Folding stays hold the tracks of a stair-climbing hand truck open. Their links are laser-cut steel, 4.76 mm thick with holes reamed to 12 mm, and turn up to 128 degrees about M8 screws that are tightened hard. This bearing sits between screw and link. Each link carries up to about 0.8 kN along its length, mostly at rest. The welded brackets on the frame vary in width, so a link must be able to shift about half a millimetre each way without binding. Six go into a truck, 2,400 a year; they get wet and are never oiled.

A tightened screw must not pinch the link. So the bush is longer than the link is thick: the screw clamps the bush, and the link turns on it. With a 6 mm sleeve in a 4.76 mm link, the link floats 0.6 mm either way, which takes up the brackets' variation.

The pressure is low, 800 / (11.9 x 4.76) = 14 MPa, but the clamping force goes through the bush endwise, and plastic would creep and let the screw loosen. Phosphor bronze doesn't creep like that, and runs dry on steel without rusting, but the sleeve as drawn is too thin for a screw tightened hard. Inside its chamfers the sleeve's end is a ring from 9.0 to 11.12 mm, 33.5 mm². At the 25 N m usual for class 8.8 an M8 screw pulls with about 25 / (0.2 x 0.008) = 15,600 N, which is 466 MPa on that ring, and the bronze yields at some 300 MPa. The sleeve must grow to 13.92 mm and the links' holes to 14 mm: the ring then reaches from 9.0 to 13.12 mm, 71.6 mm², and bears 218 MPa. Until that is done the screws may get 10 N m and no more, which puts 6,250 N and 187 MPa on the ring as drawn.

Outside it measures 11.92 mm, 0.08 mm under the hole; inside, 8.2 mm for the screw. A flange of 17 mm, 1.5 mm thick, keeps the link from coming off over the end. It is turned from bar in one piece, with 0.4 mm chamfers.

The model, in OpenSCAD:

```openscad
// Pivot bush.

$fn = 96;

bore = 8.2;
outside = 11.92;
long = 6;
flange = 17;
thick = 1.5;
rim_chamfer = 0.4;

// The origin is on the flange's face from which the sleeve rises to +Z.
module flanged_bush(bore, outside, long, flange, thick, c) {
    rotate_extrude()
        polygon([
            [bore / 2 + c, -thick],
            [flange / 2, -thick],
            [flange / 2, 0],
            [outside / 2, 0],
            [outside / 2, long - c],
            [outside / 2 - c, long],
            [bore / 2 + c, long],
            [bore / 2, long - c],
            [bore / 2, c - thick]
        ]);
}

flanged_bush(bore, outside, long, flange, thick, rim_chamfer);
```
